Ash from our stove drops through a chute under the floor. Design what catches it: at least 10 litres, about 5 kg, sometimes with live coals. The user pulls it right out to the front and tips it outdoors.

Datum: stove centreline, front face, floor underside.
- Chute: 80 mm square, centred at x = 48, y = 181, ending at z = -40.
- Runners: a flat sheet with its upper face at z = -50 and a cut-out from x = -133 to 133, open to the front and closed at y = 524.
- Guides above the runners keep it level: underside at z = -46.8, from x = 134 outward on both sides.
- Hearth at z = -256. Leave 80 mm of air above it.

We make 2,000 stoves a year, one in each.

The container hangs in the runners' cut-out by its rims. It is 1.2 mm DC01, one laser-cut blank: rims bent first, then four walls, with the corners welded so that no ash leaks. Live coals rule out plastic, and 5 kg asks for nothing thicker.

The body is 261 mm wide outside, with 2.4 mm of play a side. It is 104 mm deep, which leaves 102 mm above the hearth. The ends lean out by 30 degrees, from 380 mm at the bottom to about 500 mm at the top, so ash slides out when it is tipped. Level full it holds 259 x 438 x 103 mm = 11.7 litres.

The rims have 2 mm under the guides. The rear wall rises about 3 mm above the rims and stops against the end of the cut-out, yet passes 6 mm below the chute. At the front, the rim turns down 16 mm as a plain lip to pull.

CAD program (FreeCAD, mm):

```python
"""Ash drawer."""

from math import cos, radians, tan
import FreeCAD as App
import Part
from FreeCAD import Vector

SKIN = 1.2
HALF = 270
DEPTH = 582
DRAWER_HALF, DRAWER_Z, DRAWER_LOW, DRAWER_Y, DRAWER_RAKE = 130, -50, -153, (84, 464), 30

XZ = App.Rotation(Vector(1, 0, 0), 90)
YZ = App.Rotation(Vector(1, 1, 1), 120)


def section(plane, t, *corners):
    """Sheet of thickness t folded along a mid-line, with inside radii of one thickness."""
    points = [Vector(*corner) for corner in corners]
    sheet = []
    for path in (points, points[::-1]):  # up one face of the sheet, and back down the other
        along = [(b - a).normalize() for a, b in zip(path, path[1:])]
        across = [Vector(-d.y, d.x) * (t / 2) for d in along]
        start = path[0] + across[0]
        for i, corner in enumerate(path[1:-1]):
            u, v = along[i], along[i + 1]
            bend = u.getAngle(v) / 2
            setback = 1.5 * t * tan(bend)
            inward = (v - u).normalize()
            centre = corner + inward * (1.5 * t / cos(bend))
            begin = corner - u * setback + across[i]
            end = corner + v * setback + across[i + 1]
            middle = centre - inward * (begin - centre).Length
            sheet += [Part.LineSegment(start, begin), Part.Arc(begin, middle, end)]
            start = end
        stop = path[-1] + across[-1]
        sheet += [Part.LineSegment(start, stop), Part.LineSegment(stop, path[-1] - across[-1])]
    face = Part.Face(Part.Wire([curve.toShape() for curve in sheet]))
    face.Placement = App.Placement(Vector(0, 0, 0), plane)
    return face


def both_sides(half):
    """The points of a symmetric outline, from those of its right half."""
    return [*half, *[(-x, y) for x, y in reversed(half)]]


rim, low, rake, r = DRAWER_Z + SKIN / 2, DRAWER_LOW, tan(radians(DRAWER_RAKE)), 1.5 * SKIN
front, rear, flare = *DRAWER_Y, (rim - low) * rake

drawer = section(
    XZ, SKIN, *both_sides([(DRAWER_HALF + 18, rim), (DRAWER_HALF, rim), (DRAWER_HALF, low)])
).extrude(Vector(0, DEPTH, 0))

half = (rear - front) / 2
edge = [(half + (z - low) * rake - 0.9, z) for z in (low + r + 1, rim - r)]
outline = both_sides([(half - 2, low - 1), (half - 2, low + r), *edge, (edge[1][0], rim + 1)])
profile = Part.makePolygon(
    [Vector(-HALF, (front + rear) / 2 + y, z) for y, z in outline + outline[:1]]
)
drawer = drawer.common(Part.Face(profile).extrude(Vector(2 * HALF, 0, 0)))

width = 2 * (DRAWER_HALF - r)
trough = section(
    YZ, SKIN,
    (2, rim - 16), (2, rim), (front - flare, rim), (front, low), (rear, low), (rear + flare + 3 * rake, rim + 3),
).extrude(Vector(width, 0, 0))
drawer = drawer.fuse(trough.translated(Vector(-width / 2, 0, 0))).removeSplitter()

# the end walls reach the sides, and the corners are welded
width = 2 * (DRAWER_HALF - SKIN / 2 - 0.2)
height = (rim - low) / cos(radians(DRAWER_RAKE)) - 6
for y, s in ((front, -1), (rear, 1)):
    wall = Part.makeBox(width, SKIN, height, Vector(-width / 2, -SKIN / 2, -height / 2))
    wall = wall.rotated(Vector(0, 0, 0), Vector(1, 0, 0), -s * DRAWER_RAKE)
    wall = wall.translated(Vector(0, y + s * flare / 2, (rim + low) / 2))
    drawer = drawer.fuse(wall).removeSplitter()

result = drawer
Part.show(result)
```
